The probe modules of a rail vehicle are lifted on and off by hand. Each has a sheet aluminium roof, 2 mm thick, with two sides that slope at 44°. A carrying handle has to sit in each slope with its feet level, so that the pull is straight up, and without standing far out. Design the recess for it: four per vehicle, 80 a year.

The opening in the slope is 160 mm wide and 102 mm long up the slope. The handle is a bow with M6 threads 100 mm apart, a 12 mm bar, and the bar's middle 35 mm above its feet. Moving parts come within 29 mm below the opening's lower edge, and within 33 mm inboard of its upper edge. A module weighs 18 kg; assume that one handle may take it all, 180 N. Rain falls in, and the module is open underneath.

A level floor and an upright back wall that meet under the slope give the handle a flat seat and use only the room inside the opening. The floor is 74 mm deep and the back 71 mm high, which is where the lines from the opening's two edges cross.

It is one blank of 2 mm 5052, laser-cut and folded: the floor and two cheeks all fold from the back wall. 5052 takes these bends and welds to the roof. The cheeks end 4 mm above the floor, which keeps the folds apart and leaves a gap for rain to drain.

The handle's two 6.6 mm holes are 45 mm from the back wall. That leaves 39 mm behind the bar for fingers. If the back wall alone held the floor, 180 N × 45 mm would give 78 MPa at the fold; the weld along the roof lowers that.

The part in FreeCAD (millimetres):

```python
"""Handle pocket. From the middle of its inner corner."""

import FreeCAD as App
import Part
from FreeCAD import Vector

X, Y, Z = Vector(1, 0, 0), Vector(0, 1, 0), Vector(0, 0, 1)
SIDES = (1, -1)
CLEAR = {3: 3.4, 4: 4.5, 5: 5.5, 6: 6.6, 8: 9, 10: 11}
SKIN = 2  # bodywork sheet
HANDLE = (100, 35, 12)
ROOF_EAVE = (190, 250)
ROOF_RIDGE = (70, 365)
POCKET_X = (-168, -8)
POCKET_ALONG = (16, 118)


def prism(points, way):
    """Extrudes a polygon along way."""
    return Part.Face(Part.makePolygon([*points, points[0]])).extrude(way)


def rounded(shape, middles, radius):
    """Fillets the edges that have their middles at the given points."""
    edges = [e for e in shape.Edges if any(e.CenterOfMass.distanceToPoint(m) < 0.001 for m in middles)]
    return shape.makeFillet(radius, edges)


SLOPE_UP = Vector(0, ROOF_RIDGE[0] - ROOF_EAVE[0], ROOF_RIDGE[1] - ROOF_EAVE[1]).normalize()
SLOPE_OUT = X.cross(SLOPE_UP) * -1


def on_slope(x, along, under=0):
    return Vector(x, *ROOF_EAVE) + SLOPE_UP * along - SLOPE_OUT * under


POCKET_CORNER = (on_slope(0, POCKET_ALONG[1], under=SKIN).y, on_slope(0, POCKET_ALONG[0], under=SKIN).z)
POCKET = (POCKET_X[1] - POCKET_X[0], on_slope(0, POCKET_ALONG[0], under=SKIN).y - POCKET_CORNER[0], on_slope(0, POCKET_ALONG[1], under=SKIN).z - POCKET_CORNER[1])
POCKET_HANDLE_Y = 45

half, deep, high = POCKET[0] / 2, POCKET[1], POCKET[2]
edge = lambda y: (y, high * (1 - y / deep))
bottom, top = 2 * SKIN, edge(4 * SKIN)[1]
middle = (bottom + top) / 2

# back and floor
section = [(-SKIN, high), (-SKIN, -SKIN), (deep, -SKIN), (deep, 0), (0, 0), (0, high)]
floor = prism([Vector(SKIN - half, y, z) for y, z in section], X * (2 * (half - SKIN)))
floor = rounded(floor, [Vector(0, -SKIN, -SKIN)], 2 * SKIN)
floor = rounded(floor, [Vector(0, 0, 0)], SKIN)

# back and sides
section = [
    (-half - SKIN, 4 * SKIN), (-half - SKIN, -SKIN), (half + SKIN, -SKIN), (half + SKIN, 4 * SKIN),
    (half, 4 * SKIN), (half, 0), (-half, 0), (-half, 4 * SKIN),
]
back = prism([Vector(x, y, bottom) for x, y in section], Z * (top - bottom))
back = rounded(back, [Vector(s * (half + SKIN), -SKIN, middle) for s in SIDES], 2 * SKIN)
back = rounded(back, [Vector(s * half, 0, middle) for s in SIDES], SKIN)

section = [(3 * SKIN, bottom), (deep * (1 - 2 * SKIN / high), bottom), edge(4 * SKIN), (3 * SKIN, top)]
cheeks = [prism([Vector(s * half, y, z) for y, z in section], X * (s * SKIN)) for s in SIDES]

pocket = floor.multiFuse([back, *cheeks]).removeSplitter()
for s in SIDES:
    pocket = pocket.cut(Part.makeCylinder(CLEAR[6] / 2, 3 * SKIN, Vector(s * HANDLE[0] / 2, POCKET_HANDLE_Y, -2 * SKIN)))

result = pocket
Part.show(result)
```
